- Closes one end of a vacuum robot's brush roller and carries its bearing.
- Datum: the roller's end face.
- Inward: an ABS tube, bore 16.4 mm at the mouth, narrowing by 0.5° a side. The cap must stay in for life.
- Outward: a 685 ball bearing, 5 x 11 x 5 mm, its inner face 3.2 mm from the datum. Only the inner ring may touch the cap.
- A fixed wall stands 3.7 mm from the datum, round the bearing down to 3 mm below its axis. Under that a fixed cradle, 16 mm wide, holds the bearing from below, 4.6 mm from the datum.
- The roller's soft covering is 23 mm across at its root.
- About 4 N across the bearing, 1,200 rpm, dust and hair.
- 150,000 a year.

One acetal moulding serves as plug, hair guard and journal. The load is small: 4 N at the middle of the bearing, 2.5 mm out, gives under 1 MPa in a 5 mm journal, so a steel pin isn't needed.

The plug reaches 6 mm into the tube and tapers with it, from 16.46 to 16.36 mm, which gives about 0.05 mm of press along its length. It is a hollow skirt about 1.9 mm thick, so it yields a little and doesn't sink.

The flange is 22 mm across and 2.9 mm thick. It covers the tube's end and leaves 0.8 mm to the fixed wall, a narrow gap for hair. To the cradle below it leaves 1.7 mm, where hair gets in more easily. A 6.6 mm shoulder, 0.3 mm high, meets only the inner ring. The journal is 5.08 mm thick and presses into the bearing; it is cored from inside to keep its wall even.

CAD program (FreeCAD, mm):

```python
"""Brush end cap. z points outward, from the roller's end face."""

import FreeCAD as App
import Part
from FreeCAD import Vector
import math

CORE_D = 20


def path(*corners):
    """A run of straight edges through (radius, height) corners."""
    return Part.makePolygon([Vector(r, 0, z) for r, z in corners]).Edges


bore = CORE_D / 2 - 1.8
rim_r = 0.8
mid = rim_r * (1 - math.sqrt(0.5))

rim = Part.Arc(
    Vector(11, 0, 2.9 - rim_r),
    Vector(11 - mid, 0, 2.9 - mid),
    Vector(11 - rim_r, 0, 2.9),
).toShape()

profile = Part.Wire(
    path((bore - 1.8, -6), (bore - 0.2, -6), (bore - 0.02, -5.4), (bore + 0.03, 0), (11, 0), (11, 2.9 - rim_r))
    + [rim]
    + path((11 - rim_r, 2.9), (3.3, 2.9), (3.3, 3.2), (2.54, 3.2), (2.54, 7.8), (2.2, 8.2), (0, 8.2), (0, 6.6),
           (0.9, 6.6), (1, 0.3), (bore - 2, 0.3), (bore - 1.8, -6))
)
cap = Part.Face(profile).revolve(Vector(0, 0, 0), Vector(0, 0, 1), 360)

result = cap
Part.show(result)
```
